I want one small part to do two jobs on the drone's eight branches.

First, it stops a locking sleeve from sliding off along the branch. The branch is a carbon tube, 25 mm outside. The sleeve's end face, 26.2 mm inside and 33 mm outside, comes up against the part when a hand has unscrewed it; its thread has run off by then, so only the hand pushes. Elsewhere the sleeve is 40 mm across, and it turns.

Second, on half of the branches, it holds an 8 mm spray hose below the tube, clear of that turning sleeve. The hose must be able to slide a little as the branch folds.

The tube must not be drilled here, and the part's place is set at assembly. Spray, sun and 40 °C. That makes 24,000 a year.

With no hole allowed in the tube, the part grips by friction: a split collar drawn shut by one screw. PA6 is springy enough to close without cracking, and injection moulding gives collar, ears and hose eye in one shot.

The bore is 25 mm with a 1.4 mm slit. The collar is 29.4 mm across, so it overlaps the sleeve's end face by 1.6 mm. It is 6 mm wide, enough for a hand's push.

A 2.2 mm screw passes a 2.4 mm hole in one ear and forms its thread in a 1.8 mm hole in the other, which is thicker. No nut can drop in the grass.

The hose's eye is 8.4 mm, so the hose slides. Its centre is 27.3 mm from the tube's, which leaves 3 mm between hose and sleeve. The eye hangs from the thicker ear alone, so it doesn't hold the slit open.

The model, in OpenSCAD:

```openscad
// Stop ring. Slit collar that stops the lock sleeve and carries the hose. Its z runs along the branch.

$fn = 96;
eps = 0.01;

FINE_CLEAR = 2.4;  // 2.2 mm screws for plastics
FINE_PILOT = 1.8;
BRANCH_D = 25;
RING_W = 6;
RING_WALL = 2.2;
RING_SLIT = 1.4;
RING_EARS = [-3.7, 6.2];
RING_SCREW_Z = -18;
RING_EYE = [4.2, -27];
HOSE_D = 8;

head_side = RING_EARS[0];
tip_side = RING_EARS[1];

module oblong(x0, x1, y0, y1) {
    translate([x0, y0]) square([x1 - x0, y1 - y0]);
}

module profile() {
    difference() {
        union() {
            circle(d = BRANCH_D + 2 * RING_WALL);
            oblong(head_side, tip_side, RING_SCREW_Z - 3.5, 0);
            translate(RING_EYE) circle(d = HOSE_D + 4);
        }
        translate(RING_EYE) circle(d = HOSE_D + 0.4);
        circle(d = BRANCH_D);
        oblong(-RING_SLIT / 2, RING_SLIT / 2, RING_SCREW_Z - 4, 0);
    }
}

difference() {
    linear_extrude(RING_W, center = true) profile();
    translate([0, RING_SCREW_Z, 0]) {
        rotate([0, -90, 0]) cylinder(d = FINE_CLEAR, h = -head_side + eps);
        rotate([0, 90, 0]) cylinder(d = FINE_PILOT, h = tip_side + eps);
    }
}
```
